A patient couch turns on a slewing ring in a pit. This part joins the ring's fixed, toothed half to the welded frame below. Four are needed a year.

Sizes in mm, from the turning axis:

- Toothed ring above: centring bore Ø744, 5 deep; 24 through holes for M16 on Ø780, the first at 7.5°. The ring is 60 thick there.
- Frame below: an upright steel tube, Ø700 outside with a 10 wall, and twelve 10 thick gussets at 0°, 30° and so on, which reach out to radius 405.
- An encoder tape 14 high is glued round the part, on Ø840. It must run true to the ring.
- Load: 24 kN·m of tilting moment and 20 kN downward.
- The ring's race is thin, so its seat must be flat after all welding.

The ring needs a flat face, a true pilot and a true rim for the tape, all on a frame that welding pulls out of shape. So the part is a plain ring, laser-cut from 25 mm S355 plate, welded in and then milled on face, pilot and rim in one set-up.

Milling takes 3 off the outer face. That leaves 22 under the toothed ring and a pilot of Ø743.85, which enters the Ø744 bore with 0.15 of play and a 0.5 lead-in. The rim is Ø840, as the tape asks, and stands 22 high for a tape of 14. The bore of Ø650 leaves 15 inside the tube for a weld.

The tilting moment pulls a screw with 4 × 24,000 / (24 × 0.78) = 5.1 kN. Each M16 thread goes right through the 22, and lies 7.5° beside a gusset, never over one. Twelve 6.6 holes on Ø714 hold the piece for machining.

The model, in CadQuery:

```python
"""Ring seat. Face, pilot and the rim that carries the scale are milled in one set-up."""

import cadquery as cq

CLEAR = {3: 3.4, 4: 4.5, 5: 5.5, 6: 6.6, 8: 9, 10: 11, 12: 13.5, 14: 15.5, 16: 17.5}
LEAD_IN = 0.5
PILOT_PLAY = 0.075
PLATE = 25
REGISTER = 3
ANCHORS = 12
RING_SEAT_R = (325, 420)
SLEW = dict(register_r=372, outer_bolt_r=390, bolts=24)

RING_SEAT_T = PLATE - REGISTER

(inner, rim), pilot = RING_SEAT_R, SLEW["register_r"] - PILOT_PLAY

# Half the section of a round piece, as (radius, z).
profile = [
    (inner, 0),
    (rim, 0),
    (rim, RING_SEAT_T),
    (pilot, RING_SEAT_T),
    (pilot, PLATE - LEAD_IN),
    (pilot - LEAD_IN, PLATE),
    (inner, PLATE),
]

top = cq.Workplane("XY", origin=(0, 0, PLATE))

ring = (
    cq.Workplane("XZ")
    .polyline(profile)
    .close()
    .revolve(360, (0, 0), (0, 1))
    .copyWorkplane(top)
    .polarArray(SLEW["outer_bolt_r"], 180 / SLEW["bolts"], 360, SLEW["bolts"])
    .hole(16)
    .copyWorkplane(top)
    .polarArray(RING_SEAT_R[0] + 32, 180 / ANCHORS, 360, ANCHORS)
    .hole(CLEAR[6])
)

result = ring
```
